A nickel-plated copper stem, 21.8 mm across, slides up to 9 mm in this bush, which must keep tilt and twist away from a delicate bellows for 300,000 strokes without grease. Datum is the bush's outer face. The steel seat above starts at 2.2 mm and has a 26 mm bore and three radial slots, 11 mm wide, 120° apart, with floors at 4.2 mm; M3 button-head screws on 7 mm washers enter there on a 34 mm circle, and their heads, 2.15 mm high with the washer, must not protrude. From 12.2 mm up, a bellows of 28.5 mm inside diameter surrounds the bush. The stem has two opposed keyways, at right angles to one of the slots, 4 mm wide, with floors 8.5 mm from the axis, and its stop collar must land at 40 mm. A side pull of 60 N acts on the stem 26.8 mm below the datum. It works in air from −40 to +85 °C, near live parts; 20,000 a year.

The bush runs dry on the plated stem and sits near live parts, so it is glass-filled, flame-retardant PBT, injection moulded.

Its bore is 22 mm and 40 mm long. The 0.2 mm of play lets the stem tilt about 0.3°, and at −40 °C the plastic may take up to 0.12 mm of it. Draft in the bore would spoil this fit, so bore and keys are broached straight after moulding. Outside, the tube starts at 25.8 mm, clear of the bellows, and tapers by 0.75° to leave the mould.

Two keys, 3.9 mm wide, guide the stem, and three lugs, 10.96 mm wide, pass twist to the seat. Together they let the stem turn about 0.3° each way. The lugs are 2.2 mm high, so the bush seats on them and not on its 45 mm flange. Pockets of 7.5 mm sink the screw heads.

The part in FreeCAD (millimetres):

```python
"""Guide bush. Bore and keys are broached straight from end to end. Keys and lugs lead twist from the stem to the seat, past the bellows."""

import math

import FreeCAD as App
import Part
from FreeCAD import Vector

KEY_PLAY, LUG_PLAY = 0.1, 0.04  # the keys stay free when hot; together they let the stem turn 0.3 degrees each way
EDGE, SMALL_EDGE = 0.5, 0.3
GUIDE_BORE = 22
KEYS, KEYWAY_W, KEYWAY_FLOOR = 2, 4, 8.5  # the floors from the axis
GUIDE_D = 45
FLANGE_T = 2
SEAT_BORE = 26
BUSH_L, PILOT_PLAY, DRAFT = 40, 0.2, 0.75
KEY_TIP = KEYWAY_FLOOR + 0.2
SLOT_W, SLOT_DEPTH, LUG_END = 11, 2, 21.5  # a radial slot and a lug at each screw
LUG_H, POCKET_D = SLOT_DEPTH + 0.2, 7.5  # the bush seats on its lugs, and the screws' heads lie sunk in the flange behind them
SCREWS, SCREW_CIRCLE, SCREW_START = 3, 34, 90
SCREW_HOLE = 3.6
SCREW_ANGLES = [SCREW_START + i * 360 / SCREWS for i in range(SCREWS)]
SCREW_PLACES = [App.Rotation(Vector(0, 0, 1), a).multVec(Vector(SCREW_CIRCLE / 2, 0, 0)) for a in SCREW_ANGLES]
TOL = 1e-4


def keyed_bore(stock=0):
    """The bush's bore with its two opposed keys, less the stock that the broach takes."""
    bore = Part.makeCylinder(GUIDE_BORE / 2 - stock, BUSH_L)
    key_w = KEYWAY_W - KEY_PLAY + 2 * stock
    key = Part.makeBox(KEYWAY_W, key_w, BUSH_L, Vector(KEY_TIP - stock, -key_w / 2, 0))
    return bore.cut([key.rotated(Vector(0, 0, 0), Vector(0, 0, 1), i * 360 / KEYS) for i in range(KEYS)])


bore = keyed_bore()

flange = Part.makeCylinder(GUIDE_D / 2, FLANGE_T)
flange = flange.makeChamfer(EDGE, [e for e in flange.Edges if e.CenterOfMass.z < TOL])

pilot_r = (SEAT_BORE - PILOT_PLAY) / 2
pilot_l = BUSH_L - FLANGE_T
pilot = Part.makeCone(pilot_r, pilot_r - pilot_l * math.tan(math.radians(DRAFT)), pilot_l, Vector(0, 0, FLANGE_T))
bush = flange.fuse(pilot).removeSplitter()
bush = bush.makeFillet(EDGE, [
    e for e in bush.Edges
    if isinstance(e.Curve, Part.Circle) and abs(e.Curve.Radius - pilot_r) < TOL
])

lug_w = SLOT_W - LUG_PLAY
lug = Part.makeBox(LUG_END - GUIDE_BORE / 2, lug_w, LUG_H, Vector(GUIDE_BORE / 2, -lug_w / 2, FLANGE_T))
lug = lug.makeChamfer(SMALL_EDGE, [e for e in lug.Edges if e.CenterOfMass.z > FLANGE_T + LUG_H - TOL])
lugs = [lug.rotated(Vector(0, 0, 0), Vector(0, 0, 1), a) for a in SCREW_ANGLES]
bush = bush.multiFuse(lugs).removeSplitter()

bush = bush.cut(bore).removeSplitter()
bush = bush.makeChamfer(EDGE, [
    e for e in bush.Edges
    if (e.CenterOfMass.z < TOL or e.CenterOfMass.z > BUSH_L - TOL)
    and all(math.hypot(v.X, v.Y) < GUIDE_BORE / 2 + TOL for v in e.Vertexes)
])

pockets = [Part.makeCylinder(POCKET_D / 2, LUG_H, p) for p in SCREW_PLACES]
holes = [Part.makeCylinder(SCREW_HOLE / 2, BUSH_L, p) for p in SCREW_PLACES]
bush = bush.cut(pockets).cut(holes)

result = bush.removeSplitter()
Part.show(result)
```
